- Joins a cart's front body panel to the chassis shelf at its right rear corner.
- Datum: the screw's nominal centre on the shelf's top face, x to the rear, y outward.
- Shelf: 3 mm thick, with a slot that lets a 4.2 mm thread-forming screw, 16 mm long, come up from below and shift 1.5 mm in or out.
- Panel: ABS, upright here. Its inner face is at y = 17 mm and runs outward by 3.5 degrees toward the rear.
- The panel's position varies by about a millimetre and is set by its seams, not by this part.
- Room: x ±25 mm, inward to y = -30 mm.
- Load: a 100 N knock on the panel. Indoors.
- 100 a year.

The panel finds its place by its seams, so the joint must adapt. This block is screwed to the shelf first, slid outward in the slot until it meets the panel, and then bonded to it.

It is 28 mm long, 16 mm high and about 25 mm deep. The outer face follows the panel's 3.5 degree slope, so the adhesive film stays thin and even. That face is some 450 mm², and a 100 N knock loads it with 0.22 MPa, little for a structural adhesive.

A 3.3 mm pilot hole runs right through, 8 mm from the inner end. After the 3 mm shelf, 13 mm of the screw is left to cut its thread in the block.

I sinter it in PA12. The sloped face comes straight from the panel's surface, with no fixture and no tool for a hundred small pieces, and the nylon is tough enough not to split round the screw.

The part in FreeCAD (millimetres):

```python
"""Right nose block, in the cart's coordinates: the screw's nominal centre on the shelf's top face lies at (-548, 217, 141)."""

import math
import FreeCAD as App
import Part
from FreeCAD import Vector

WALL = 3  # formed and rotomoulded shells
BOND = 0.1  # thinnest glue line behind bonded blocks; their methacrylate adhesive fills up to 2
DRAFT = 3.5
TOWER_ROWS = [(205, -781, -581, 236, 2.5), (261, -780, -582, 235, 2.5), (330, -778, -586, 231, 2.5), (460, -771, -594, 220, 2.45),
              (580, -759, -603, 209, 2.35), (694, -743, -612, 199, 2.2), (745, -734, -613, 193, 2.1), (810, -721, -614, 184, 2.05)]
BEVEL_Z = 115
WAIST_Z = 261
CASTOR_H = 138
CHASSIS_T = 3
SHELF = CASTOR_H + CHASSIS_T
BLOCK = 16
PILOT = 3.3
NOSE_BLOCK = (-548, 217)


def tan(degrees):
    return math.tan(math.radians(degrees))


def polar(r, degrees):
    return r * math.cos(math.radians(degrees)), r * math.sin(math.radians(degrees))


def full(degrees, n):
    """A point of the unit superellipse."""
    c, s = polar(1, degrees)
    r = (abs(c) ** n + abs(s) ** n) ** (-1 / n)
    return r * c, r * s


def bow(z, front, middle, half, n):
    """Plan section of the round front, with flanks that open to the rear by the draft."""
    arc = [(middle - (middle - front) * c, half * s) for c, s in (full(a, n) for a in range(-90, 91, 10))]
    flank = [middle + 36 * k for k in range(1, 5)]
    points = [*((x, -half) for x in flank[::-1]), *arc, *((x, half) for x in flank)]
    return [Vector(x, y * (1 + (x - middle) * tan(DRAFT) / half), z) for x, y in points]


def nose_body(wall=0):
    _, front, middle, half, n = TOWER_ROWS[1]
    points = bow(BEVEL_Z, front + wall, middle, half - wall, n)
    curve = Part.BSplineCurve()
    curve.interpolate(Points=points, Parameters=[float(i) for i in range(len(points))])
    wire = Part.Wire([curve.toShape(), Part.makeLine(points[-1], points[0])])
    return Part.Face(wire).extrude(Vector(0, 0, WAIST_Z + 45 - BEVEL_Z))


def fitted_block(stock, room, screw, way):
    """A block that is shaped to the inside of a shell."""
    return stock.common(room).cut(Part.makeCylinder(PILOT / 2, BLOCK + 1, screw, way))


x, y = NOSE_BLOCK

stock = Part.makeBox(28, 250 - (y - 8), BLOCK, Vector(x - 14, y - 8, SHELF))
result = fitted_block(stock, nose_body(WALL + BOND), Vector(x, y, SHELF), Vector(0, 0, 1))
Part.show(result)
```
